A ball screw runs in a matched pair of small bearings, and something must keep their outer rings in the housing. Positions are from the screw's axis and the exposed face of the outer ring.

- Outer ring: 11 mm outside, 8.7 mm inside. It stands 0.3 mm proud of the housing and has to be clamped alone.
- Inner ring, 6.3 mm across, and the 6 mm screw turn freely inside.
- The housing's face is 20 mm wide and ends 8 mm above the axis, with 2.5 mm corner chamfers. It has four M2 threads at (±6.5, ±4.5) mm.
- A carriage comes within 3.5 mm of the ring's face, so nothing may stand out further than 3.2 mm, screw heads included.
- Axial load: 335 N, either way, and up to 800 N in a blow when the carriage runs into a hard stop at full speed.
- Greased, indoors. 600 a year.

A flat plate does this job if its bearing side is truly flat. I laser-cut it from 3 mm C45 sheet, grind that side to leave 2.9 mm, and blacken it against rust. Steel at this thickness stays stiff between the screws and the ring, and still fits under the passing carriage.

The outline is 20 × 16 mm with 2.5 mm corner chamfers, which match the housing's upper corners. An 8 mm hole clears the turning inner ring and leaves the whole face of the outer ring covered. The M2 screws are countersunk, so nothing stands above the plate.

The plate bridges a 0.3 mm gap, so the screws are tightened crosswise and only to 0.15 N m. Each then pulls about 0.15 / (0.2 × 0.002) = 375 N. Four make 1,500 N, against a thrust of 335 N, or 800 N in a blow at the hard stop.

CAD program (build123d, mm):

```python
"""Bearing cover."""

from build123d import *

CLEAR = {1.6: 1.8, 2: 2.4, 3: 3.4, 4: 4.5, 6: 6.6}
SUNK_HEAD = 2.24  # ISO 10642: head over thread diameter
LEAD_IN = 0.3
AXIS_Z = 17
NOSE_W, NOSE_H, NOSE_CHAMFER = 20, 25, 2.5
COVER_T = 2.9
COVER_H = 2 * (NOSE_H - AXIS_Z)
COVER_BORE = 8
COVER_HOLES = [(-6.5, -4.5), (6.5, -4.5), (6.5, 4.5), (-6.5, 4.5)]
HANGING = (Align.CENTER, Align.CENTER, Align.MAX)


def level(z):
    return Plane.XY.offset(z)


def drilled(d, depth):
    Cylinder(d / 2, depth, align=HANGING, mode=Mode.SUBTRACT)


def seat(d, depth, lead=LEAD_IN):
    """A bore with a lead-in chamfer."""
    drilled(d, depth)
    Cone(d / 2, d / 2 + lead, lead, align=HANGING, mode=Mode.SUBTRACT)


with BuildPart() as cover:
    with BuildSketch() as outline:
        Rectangle(NOSE_W, COVER_H)
        chamfer(outline.vertices(), NOSE_CHAMFER)
        Circle(COVER_BORE / 2, mode=Mode.SUBTRACT)
    extrude(amount=COVER_T)
    with Locations(level(COVER_T)), Locations(COVER_HOLES):
        seat(CLEAR[2], COVER_T, (2 * SUNK_HEAD - CLEAR[2]) / 2)

result = cover.part
```
